Stations are mm behind the gearbox's mounting face.
- Job: takes torque from three planet pins to a customer's wheel.
- Wheel seat: 25 h7 from −55 to −5; key 8 × 7 × 40 (DIN 6885), 5 from the tip; M10 centre thread.
- Bearings: bore 35 from −1.5 to 15.5, bore 50 from 29.5 to 41.5; a spacer fills 15.5 to 28.5, between the first one's inner ring and the shaft's step to 50.
- Pins: 15.99 across, from 43.5 to 77.5, at 120° on a 32.4 radius.
- Planets: 34.2 across, 20 wide, a 1 mm washer at each end, 0.2 end play, starting from 50.5. A 34.2 sun turns between them.
- An end plate lies at 72.7, with six M5 screws on a 72 circle, 13° either side of midway between pins.
- Room: 95 across behind 41.5.
- Loads: 241 N·m, 482 daily, 722 for one second; 2,100 N radial at −10; 1,050 N axial.
- 2,000 a year.

Shaft and planet carrier are one piece, so no joint between them has to hold 722 N·m. A slim shaft under a 92 mm head wastes most of a solid bar, so at 2,000 a year it is forged upright, then turned and milled. The 42CrMo4 is toughened to 34 HRC, and the journals and pin seats are ground.

The keyed section sees 722,000/2,790 = 259 MPa of shear at the peak. The step behind the wheel seat has a 1 mm radius to soften the notch.

Three gates 37 wide clear the planets by 1.4 mm a side. The posts left between them are 22.2 high: planet, two washers and end play. Each takes two M5 threads.

Pin seats are 7 deep in an 8 mm flange, so pins press down to a floor. An 8 mm hole behind each lets a punch drive them out. A groove 33.9 across holds a snap ring in front of the first bearing.

The part in build123d (millimetres):

```python
"""Output shaft. The shaft and the carrier of the output stage are one forging; three posts stand between the planets."""

from math import cos, dist, radians, sin, tan
from build123d import *

PRESS = 0.03  # the planet pins in their holes, and P9 in the keyway
SEAT = 0.01  # over size on the bearing journals (k5), under size on the output shaft's end (h7)
END_PLAY = 0.1
PITCH = {3: 0.5, 4: 0.7, 5: 0.8, 6: 1, 8: 1.25, 10: 1.5, 12: 1.5}
CORE = {3: 2.5, 4: 3.3, 5: 4.2, 6: 5, 8: 6.8, 10: 8.5, 12: 10.5}
DRILL_POINT = 140
OUTPUT_BEARING = (35, 72, 17, 43.5)  # 6207-2RS C3
CARRIER_BEARING = (50, 72, 12, 56.5)  # 6910-2Z C3: narrow, so that it stands close to the planets and far from the other
MODULE = 0.9
OUTPUT_SUN_TEETH, OUTPUT_PLANET_TEETH = 36, 36
OUTPUT_ORBIT = MODULE * (OUTPUT_SUN_TEETH + OUTPUT_PLANET_TEETH) / 2
PLANET_ANGLES = (0, 120, 240)
OUTPUT_FACE = 20
NEEDLE_CAGE = (16, 22)  # K16x22x20, with needles of 3: L10 is 40,000 hours at the rated load
PIN_D = NEEDLE_CAGE[0] - 0.01
PIN_HOLE, PIN_LEAD_IN = PIN_D - PRESS, 0.3
WASHER_T = 1
OUTER_BEARING_AT, SPACER_L = -1.5, 14
HOUSING_CLIP_AT = OUTER_BEARING_AT + OUTPUT_BEARING[2]
INNER_BEARING_AT = HOUSING_CLIP_AT + SPACER_L
JOURNAL_AT, JOURNAL_END = INNER_BEARING_AT - 1, INNER_BEARING_AT + CARRIER_BEARING[2]
SHAFT_D, SHAFT_TIP, SHOULDER_AT, SHOULDER_R = 25, -55, -5, 1
KEY_W, KEY_H, KEY_L, KEY_DEPTH, KEY_FROM_TIP = 8, 7, 40, 4, 5
KEY_AT, KEYWAY_W = SHAFT_TIP + KEY_FROM_TIP + KEY_L / 2, KEY_W - PRESS
TIP_THREAD, TIP_THREAD_L, TIP_CONE_D = 10, 22, 16.3
SNAP_GROOVE_D = 33.9
SNAP_GROOVE_W = 1.6
CARRIER_D, CARRIER_AT, CARRIER_T, GATE_W = 92, JOURNAL_END + 1, 8, 37
OUTPUT_PLANET_AT = CARRIER_AT + CARRIER_T + WASHER_T + END_PLAY
PLATE_AT = OUTPUT_PLANET_AT + OUTPUT_FACE + END_PLAY + WASHER_T
POST_SCREW = 5
POST_CIRCLE = 72
POST_THREAD = 13
POST_ANGLES = [a + 60 + side * 13 for a in PLANET_ANGLES for side in (-1, 1)]
PIN_SEAT = 7
PIN_VENT = 8


def groove(surface, floor, start, width):
    return [(surface, start), (floor, start), (floor, start + width), (surface, start + width)]


def point_h(d):
    return d / 2 / tan(radians(DRILL_POINT / 2))


TIP_DRILLED = SHAFT_TIP + TIP_THREAD_L + 8
OUTPUT_SHAFT = (
    [(SHAFT_D - SEAT, SHAFT_TIP, 0.8), (SHAFT_D - SEAT, SHOULDER_AT), (OUTPUT_BEARING[0] + SEAT, SHOULDER_AT, 0.5), (OUTPUT_BEARING[0] + SEAT, JOURNAL_AT),
     (CARRIER_BEARING[0] + SEAT, JOURNAL_AT, 0.8), (CARRIER_BEARING[0] + SEAT, JOURNAL_END), (CARRIER_BEARING[3], JOURNAL_END),
     (CARRIER_BEARING[3], CARRIER_AT), (CARRIER_D, CARRIER_AT, 0.5), (CARRIER_D, PLATE_AT, 0.3)],
    [(TIP_CONE_D, SHAFT_TIP), (TIP_THREAD, SHAFT_TIP + (TIP_CONE_D - TIP_THREAD) / 2 / tan(radians(30))), (TIP_THREAD, SHAFT_TIP + TIP_THREAD_L),
     (CORE[TIP_THREAD], SHAFT_TIP + TIP_THREAD_L), (CORE[TIP_THREAD], TIP_DRILLED), (0, TIP_DRILLED + point_h(CORE[TIP_THREAD])), (0, PLATE_AT)])
SNAP_GROOVE = groove(OUTPUT_BEARING[0] + SEAT, SNAP_GROOVE_D, OUTER_BEARING_AT - SNAP_GROOVE_W, SNAP_GROOVE_W)


def chamfered(points):
    """The corners of an outline with its chamfers cut, as (diameter, z)."""
    corners = []
    for k, (d, z, *size) in enumerate(points):
        if not size:
            corners.append((d, z))
            continue
        for other in (points[k - 1], points[(k + 1) % len(points)]):
            share = size[0] / dist((d / 2, z), (other[0] / 2, other[1]))
            corners.append((d + (other[0] - d) * share, z + (other[1] - z) * share))
    return corners


def half_section(outside, inside=()):
    with BuildSketch(Plane.XZ) as sketch:
        with BuildLine():
            Polyline(*[(d / 2, z) for d, z in chamfered([*outside, *reversed(inside)])], close=True)
        make_face()
    return sketch.sketch


def polar(r, angle):
    return r * cos(radians(angle)), r * sin(radians(angle))


def circle_of(d, angles):
    return [polar(d / 2, a) for a in angles]


def holes_at(d, angles, z, into=1):
    """Mouths on a bolt circle in the plane z, with their own z to the rear (1) or the front (-1): tapped holes run along it, build123d's own holes against it."""
    return Locations(*[Plane(origin=(x, y, z), z_dir=(0, 0, into)) for x, y in circle_of(d, angles)])


def drilled_depth(size, depth):
    return depth + 3.5 * PITCH[size]


def tapped_hole(size, depth, drilled=None):
    floor = drilled or drilled_depth(size, depth)
    with BuildPart() as hole:
        revolve(half_section([(0, 0), (size, 0), (size, depth), (CORE[size], depth), (CORE[size], floor), (0, floor + point_h(CORE[size]))]), Axis.Z)
    return hole.part


def gates(width, z):
    """The room that a carrier leaves for its three planets; what stays between them are its posts."""
    with BuildSketch(Plane.XY.offset(z)) as sketch:
        with PolarLocations(0, len(PLANET_ANGLES)):
            Rectangle(CARRIER_D, width, align=(Align.MIN, Align.CENTER))
    return sketch.sketch


with BuildPart() as piece:
    revolve(half_section(*OUTPUT_SHAFT), Axis.Z)
    fillet(piece.edges().filter_by(GeomType.CIRCLE).filter_by_position(Axis.Z, SHOULDER_AT - 0.1, SHOULDER_AT + 0.1).sort_by(SortBy.RADIUS)[0], SHOULDER_R)
    revolve(half_section(SNAP_GROOVE), Axis.Z, mode=Mode.SUBTRACT)
    extrude(gates(GATE_W, CARRIER_AT + CARRIER_T), PLATE_AT, dir=(0, 0, 1), mode=Mode.SUBTRACT)
    with holes_at(2 * OUTPUT_ORBIT, PLANET_ANGLES, CARRIER_AT + CARRIER_T):
        CounterSinkHole(PIN_HOLE / 2, PIN_HOLE / 2 + PIN_LEAD_IN, PIN_SEAT, counter_sink_angle=90)
        Hole(PIN_VENT / 2, CARRIER_T)
    with holes_at(POST_CIRCLE, POST_ANGLES, PLATE_AT, into=-1):
        add(tapped_hole(POST_SCREW, POST_THREAD), mode=Mode.SUBTRACT)
    with BuildSketch(Plane.YZ.offset(SHAFT_D / 2 - KEY_DEPTH)):
        with Locations((0, KEY_AT)):
            SlotOverall(KEY_L, KEYWAY_W, rotation=90)
    extrude(amount=KEY_H, mode=Mode.SUBTRACT)

result = piece.part
```
